**Lower hand bar of a lifting tool**
- It starts square on a flat steel clamp face, 30 × 70 mm, which lies 18 mm from the axis of the tool's 25 mm stem, and is welded there.
- From there it must lead the hand down along the stem, leaning outward by 18 degrees, so the wrist stays straight.
- On the leaning part sit a push-button box, 44 mm long, and a rubber grip, 115 mm long. Both have a 22 mm bore and need a straight seat.
- Between grip and stem keep at least 75 mm for a gloved hand.
- Sideways pull at the middle of the grip: 200 N.
- 150 a year.

Box and grip set the outside at 22 mm. A tube with a 2 mm wall is light in the hand, and S235 both bends and welds easily, so one bent piece does the job.

It leaves the clamp square, turns through 72 degrees at a radius of 44 mm, twice its diameter, and then runs along the stem. The corner lies 91 mm from the stem's axis, which leaves over 90 mm between grip and stem. After the bend 190 mm stays straight; box and grip need 159 mm.

A sideways pull of 200 N acts 125 mm out from the weld and 159 mm along the stem. It bends the root with 25 N m and twists it with 32 N m. On a section modulus of 577 mm³ that is 43 MPa of bending and 28 MPa of shear, or 64 MPa combined, well below the 235 MPa at which the steel yields.

CAD program (build123d, mm):

```python
"""Second bar."""

import math
from build123d import *

clamp_t = 18
bar_d = 22
second_corner = 91
second_angle = 18
second_length = 222
bar_r = 44


def polar(r, angle, z=0):
    return Vector(r * math.cos(math.radians(angle)), r * math.sin(math.radians(angle)), z)


second_way = polar(1, second_angle)

corner = Vector(0, second_corner)
with BuildPart() as bar:
    with BuildLine():
        FilletPolyline((0, clamp_t), corner, corner + second_way * second_length, radius=bar_r)
    with BuildSketch(Plane.XZ.offset(-clamp_t)):
        Circle(bar_d / 2)
        Circle(bar_d / 2 - 2, mode=Mode.SUBTRACT)
    sweep()

result = bar.part
```
